We need the plate that gets under an opponent at the front of a 12 lb combat robot, one piece a year.

It lies on a mount whose face slopes down at 18°. The plate's upper end starts 29.5 mm above the floor, measured at its underside. The mount has five M5 threads at 28 mm pitch, 19.5 mm down the slope from that end, and supports the plate to 25 mm down the slope. It is 122 mm wide.

The lip must run within 1.5 mm of the floor without touching it, and catch opponents over at least 200 mm of width. An opponent may rest its full weight, 54 N, on the lip. The plate will be hit and scraped, and should be quick to replace. The robot has no mass to spare.

At 18° the underside would meet the floor 29.5 / sin 18° = 95.5 mm down the slope. I stop at 92 mm, which leaves the lip 1.1 mm up.

The plate widens from 124 mm at the mount to 228 mm at the lip, so the width is where opponents arrive and not where it only adds mass. Corners are rounded to 3 mm.

The weakest section is the screw row: 146 mm wide less five 5.5 mm holes. With 54 N acting 72.5 mm away, 2 mm of thickness gives 54 × 72.5 / 79 mm³ = 50 MPa. 7075 sheet yields at about ten times that, which leaves a reserve for hits.

It is a flat blank cut from sheet, so a spare is easily made, and five screws change it. The lip is then ground from above at 20° to a 0.3 mm edge. A full 2 mm edge would push an opponent instead of sliding under it.

CAD program (FreeCAD, mm):

```python
"""Wedge. Its lip is bevelled from above, and runs 1 over the floor."""

import FreeCAD as App
import Part
from FreeCAD import Vector

CLEAR = {3: 3.4, 4: 4.5, 5: 5.5, 6: 6.6}
WEDGE_ROOT, WEDGE_LIP, WEDGE_L, WEDGE_T, WEDGE_R = 124, 228, 92, 2, 3
WEDGE_LAND = 0.3
WEDGE_BEVEL = 20
WEDGE_SCREW_Y = 19.5
WEDGE_SCREWS = [28 * k for k in range(-2, 3)]


def wedge_outline():
    points = [
        Vector(WEDGE_ROOT / 2, 0, 0),
        Vector(-WEDGE_ROOT / 2, 0, 0),
        Vector(-WEDGE_LIP / 2, -WEDGE_L, 0),
        Vector(WEDGE_LIP / 2, -WEDGE_L, 0),
    ]
    return Part.Face(Part.makePolygon(points + points[:1]))


wedge = wedge_outline().extrude(Vector(0, 0, WEDGE_T))
corners = [e for e in wedge.Edges if e.BoundBox.ZLength > WEDGE_T / 2]
wedge = wedge.makeFillet(WEDGE_R, corners)

screws = [
    Part.makeCylinder(CLEAR[5] / 2, WEDGE_T + 2, Vector(x, -WEDGE_SCREW_Y, -1))
    for x in WEDGE_SCREWS
]
wedge = wedge.cut(screws)

# The bevel rises from the land at the lip
bevel = Part.makeBox(WEDGE_LIP, 30, 10, Vector(-WEDGE_LIP / 2, -10, 0))
bevel.rotate(Vector(0, 0, 0), Vector(1, 0, 0), WEDGE_BEVEL)
bevel.translate(Vector(0, -WEDGE_L, WEDGE_LAND))
wedge = wedge.cut(bevel)

result = wedge
Part.show(result)
```
